Design the cover that clamps a 12 kV bushing on the lid of an outdoor breaker. Six per breaker make 12,000 a year. Heights are from the lid.

- Bushing: epoxy collar, 80 mm across, top at 23 mm. Two opposite keyways, 5 mm wide, run outward from 33.5 mm radius; they are open at the top, and their floor is at 9.5 mm.
- Gasket: 4 mm thick when clamped, under collar and cover alike.
- Screws: four M8 on an 80 mm square, from inside the lid, reaching up to 18 mm into the cover. No hole may lead outside.
- A silicone sleeve, 53 mm across from 23 to 35 mm height, is pushed in last and must be squeezed watertight.
- Load: 500 N sideways at 242 mm height, or 500 x 238/(2 x 80) = 0.74 kN a screw, plus the torque of M16 terminal nuts.
- A single conductor with 630 A AC passes through.
- Room: 79 mm from the axis; top at most 45 mm high, for creepage.
- Rain and sun, -25 to +40 °C.

This cover clamps, keys and seals the bushing, and it surrounds a single AC conductor. Magnetic steel would heat there, so it is aluminium A380. At 12,000 a year, die casting pays for its tool and forms ribs, bosses and neck in one shot.

- **Shell.** 108 mm square and 39 mm high, with 3 mm walls and 2° of draft. On the gasket its top lies at 43 mm.
- **Clamping.** A neck ring and ribs end 19 mm above the cover's base, exactly on the collar's top. The ribs carry the line's pull to bosses and walls.
- **Keys.** Two ribs reach further in, to 34 mm radius, and enter the keyways. They stop the bushing from turning when terminal nuts are tightened.
- **Bosses.** Their holes are cored, then tapped M8, 20 mm deep. They stay blind, so no water follows a screw.
- **Neck hole.** It narrows from 53 to 50.6 mm downward and squeezes the sleeve by 1 to 2.4 mm.

Powder coating protects the outside.

The model, in CadQuery:

```python
"""Bushing cover. Z = 0 is its base on the gasket, 4 mm above the lid; only COLLAR_TOP counts from the lid."""

from math import radians, sqrt, tan
import cadquery as cq

PITCH = {3: 0.5, 4: 0.7, 5: 0.8, 6: 1, 8: 1.25, 10: 1.5, 12: 1.75, 16: 2}  # ISO 261 coarse
TAP_RUN_OUT, DRILL_POINT = 2, 140  # pitches of core hole under a blind thread; degrees
GASKET_T = 4
COVER_W, COVER_H, COVER_T, COVER_CORNER, COVER_HOLE = 108, 39, 3, 8, 53
SEAT_BOLTS = 80
COVER_BOSS = 14
COVER_TAP = (8, 20)
COVER_RIB_FOOT = 6
COLLAR_D = 80
COLLAR_TOP = 23
COLLAR_KEY_R = 34
COLLAR_KEY_W = 4


def tapped_hole(d, depth):
    """A blind thread above z = 0, with its core hole and the drill's point."""
    core, floor = round(d - PITCH[d], 1) / 2, depth + TAP_RUN_OUT * PITCH[d]
    tip = floor + core / tan(radians(DRILL_POINT / 2))
    return (
        cq.Workplane("XZ")
        .polyline([(0, 0), (0, tip), (core, floor), (core, depth), (d / 2, depth), (d / 2, 0)])
        .close()
        .revolve(360, (0, 0, 0), (0, 1, 0))
        .val()
    )


def rounded(width, height, radius):
    return cq.Sketch().rect(width, height).vertices().fillet(radius)


def at_bolts(shape):
    """The shape at each of the four seat bolts."""
    return cq.Workplane("XY").rarray(SEAT_BOLTS, SEAT_BOLTS, 2, 2).eachpoint(lambda loc: shape.moved(loc))


def cover_neck_hole():
    height = COVER_H - COLLAR_TOP + GASKET_T
    return cq.Solid.makeCone(COVER_HOLE / 2 - 1.2, COVER_HOLE / 2, height, cq.Vector(0, 0, COVER_H - height))


def rib(foot, top, ceiling, reach, angle):
    """A drafted rib through the centre; foot and top are half widths, angle is from the Y axis."""
    return (
        cq.Workplane("XZ", origin=(0, reach, 0))
        .polyline([(-foot, COVER_RIB_FOOT), (foot, COVER_RIB_FOOT), (top, ceiling), (-top, ceiling)])
        .close()
        .extrude(2 * reach)
        .rotate((0, 0, 0), (0, 0, 1), angle)
    )


def cover_ribs(collar, ceiling):
    """They bear on the bushing's collar, and carry its load to the bosses and walls."""
    wall = COVER_W / 2 - COVER_T
    key = COLLAR_KEY_W / 2
    return (
        rib(1.3, 2.1, ceiling, wall, 0)
        .union(rib(1.3, 2.1, ceiling, SEAT_BOLTS / sqrt(2), 45))
        .union(rib(1.3, 2.1, ceiling, SEAT_BOLTS / sqrt(2), 135))
        .cut(cq.Workplane(obj=cq.Solid.makeCone(COLLAR_D / 2 + 2, COLLAR_D / 2 + 1, collar)))
        .union(rib(key, key + 0.8, ceiling, wall, 90))
        .cut(cq.Workplane(obj=cq.Solid.makeCone(COLLAR_KEY_R + 1, COLLAR_KEY_R, collar)))
    )


def cover_casting():
    ceiling, collar = COVER_H - COVER_T, COLLAR_TOP - GASKET_T
    pocket = (
        cq.Workplane("XY")
        .placeSketch(rounded(COVER_W - 2 * COVER_T, COVER_W - 2 * COVER_T, COVER_CORNER - COVER_T))
        .extrude(ceiling, taper=2)
    )
    # the neck that presses the bushing's collar
    neck = cq.Solid.makeCone(COVER_HOLE / 2 + 3.8, COVER_HOLE / 2 + 4.5, ceiling - collar, cq.Vector(0, 0, collar))
    # cored bosses
    boss = cq.Solid.makeCone(COVER_BOSS / 2, COVER_BOSS / 2 + 0.65, ceiling)
    core = cq.Solid.makeCone(3.2, 2.2, ceiling - 0.5)
    # upright edges where the ribs meet the walls, bosses and neck
    rib_joints = cq.selectors.BoxSelector((-COVER_W, -COVER_W, collar + 1), (COVER_W, COVER_W, ceiling - 1))
    return (
        cq.Workplane("XY")
        .placeSketch(rounded(COVER_W, COVER_W, COVER_CORNER))
        .extrude(COVER_H, taper=2)
        .faces(">Z")
        .edges()
        .fillet(4)
        .cut(pocket)
        .union(cq.Workplane(obj=neck))
        .union(at_bolts(boss))
        .union(cover_ribs(collar, ceiling))
        .edges(rib_joints)
        .fillet(1.5)
        .cut(at_bolts(core))
        .edges()
        .filter(lambda edge: abs(edge.Center().z - ceiling) < 0.01)
        .fillet(0.8)
        .cut(cq.Workplane(obj=cover_neck_hole()))
    )


result = cover_casting().cut(at_bolts(tapped_hole(*COVER_TAP)))
```
